Wanted: the large gear that turns a quadcopter's propeller shaft, 120,000 a year, as light as is sensible. Datum: shaft axis, z = 0 at the gear's underside.
- It meshes with an acetal pinion of 9 teeth, module 0.4, 20°, profile shift +0.4, on 13.4 mm centres. The pinion fills z = -0.7 to 3.3.
- The steel shaft has a 2.1 mm knurl from z = 0 to 4.2 and a 2.9 mm head below.
- A bronze bush, 4 mm outside, has its face at z = 4.7. The rotor floats 0.5 mm, and in flight this gear bears on the bush with 0.6 N.
- Screw wells leave a radius of 12.1 mm free. The motor's holder begins at z = 3.4, outside 8.8 mm radius.
- Torque is 6 mN m rated and 8.6 mN m at most, at up to 5,600 rpm. It runs dry, in open air.

Centres of 13.4 mm and module 0.4 leave 58 teeth beside the pinion's nine. The gear takes the opposite shift, -0.4, and its teeth are thinned by 0.08 mm for backlash. The tip radius is 11.8 mm, 0.3 mm inside the screw wells.

At most the teeth carry 8.6 / 11.6 = 0.74 N, so a 2.2 mm face in nylon 6 is ample. It stays within the pinion's length as the rotor floats, and clear of the motor's holder. Nylon runs dry against acetal.

The hub is taller than the rim, 4.2 mm, both to grip the whole knurl and to meet the bush as the thrust face. Its bore is 2.02 mm, a 0.08 mm press, with a lead-in below where the shaft enters. To save mass the web is 0.8 mm thick, in the middle of the face, with five 4.6 mm holes. It is moulded with all its teeth in one half of the mould, so no parting line crosses them.

The part in CadQuery (millimetres):

```python
"""Main gear."""

import math
import cadquery as cq

MODULE, PRESSURE_ANGLE = 0.4, 20
GEAR_TEETH = 58
SHIFT, ADDENDUM, BACKLASH = 0.4, 0.9, 0.08
SLIGHT_DRAFT = 0.6
TOWER_Z = (-2.8, 17.1)
BUSH_PROUD = 0.2
END_PLAY = 0.5
GEAR_HUB_TOP = TOWER_Z[0] - BUSH_PROUD - END_PLAY
GEAR_Z, GEAR_FACE, GEAR_WEB, GEAR_HUB_D, GEAR_RIM_R = -7.7, 2.2, 0.8, 4.2, 9.9
GEAR_HOLES, GEAR_HOLE_D, GEAR_HOLE_R = 5, 4.6, 6.2
GEAR_KNURL_D = 2.1
KNURL_GRIP = 0.08
LEAD_IN = 0.3


def post(d, start, end, draft=SLIGHT_DRAFT):
    """A round post or core pin along z, d across at its tip, z = start, and wider toward its root, z = end."""
    root = d / 2 + abs(end - start) * math.tan(math.radians(draft))
    low, high = (d / 2, root) if start < end else (root, d / 2)
    foot = cq.Vector(0, 0, min(start, end))
    return cq.Workplane(obj=cq.Solid.makeCone(low, high, abs(end - start), foot))


def bore(d, floor, mouth, lead_in=LEAD_IN):
    """A straight seat along z, with a lead-in at its mouth."""
    way = math.copysign(1, mouth - floor)
    corners = [(0, floor), (d / 2, floor), (d / 2, mouth - way * lead_in), (d / 2 + lead_in * 0.6, mouth), (0, mouth)]
    return cq.Workplane("XZ").polyline(corners).close().revolve(360, (0, 0), (0, 1))


def gear_outline(teeth, shift, backlash):
    """Involute teeth, the first on +x."""
    angle = math.radians(PRESSURE_ANGLE)
    pitch = MODULE * teeth / 2
    base, root, tip = pitch * math.cos(angle), pitch - MODULE * (1.25 - shift), pitch + MODULE * (ADDENDUM + shift)
    thick = MODULE * (math.pi / 2 + 2 * shift * math.tan(angle)) - backlash

    def at(radius, tooth, side):
        roll = math.acos(base / radius)
        turn = 2 * math.pi * tooth / teeth + side * (thick / 2 / pitch + math.tan(angle) - angle - math.tan(roll) + roll)
        return radius * math.cos(turn), radius * math.sin(turn)

    middle = (2 * root + tip) / 3
    outline = cq.Workplane("XY").moveTo(*at(root, 0, -1))
    for tooth in range(teeth):
        if tooth:
            outline = outline.lineTo(*at(root, tooth, -1))
        outline = (
            outline.threePointArc(at(middle, tooth, -1), at(tip, tooth, -1))
            .lineTo(*at(tip, tooth, 1))
            .threePointArc(at(middle, tooth, 1), at(root, tooth, 1))
        )
    return outline.close()


hub_l, recess = GEAR_HUB_TOP - GEAR_Z, (GEAR_FACE - GEAR_WEB) / 2
holes = (
    cq.Workplane("XY")
    .polarArray(GEAR_HOLE_R, 0, 360, GEAR_HOLES)
    .circle(GEAR_HOLE_D / 2)
    .extrude(GEAR_FACE)
)
result = (
    gear_outline(GEAR_TEETH, -SHIFT, BACKLASH)
    .extrude(GEAR_FACE)
    .cut(post(2 * GEAR_RIM_R, recess, 0, 10))
    .cut(post(2 * GEAR_RIM_R, GEAR_FACE - recess, GEAR_FACE, 10))
    .union(post(GEAR_HUB_D, hub_l, recess))
    .union(post(GEAR_HUB_D, 0, recess))
    .cut(holes)
    .cut(bore(GEAR_KNURL_D - KNURL_GRIP, hub_l, 0))
)
```
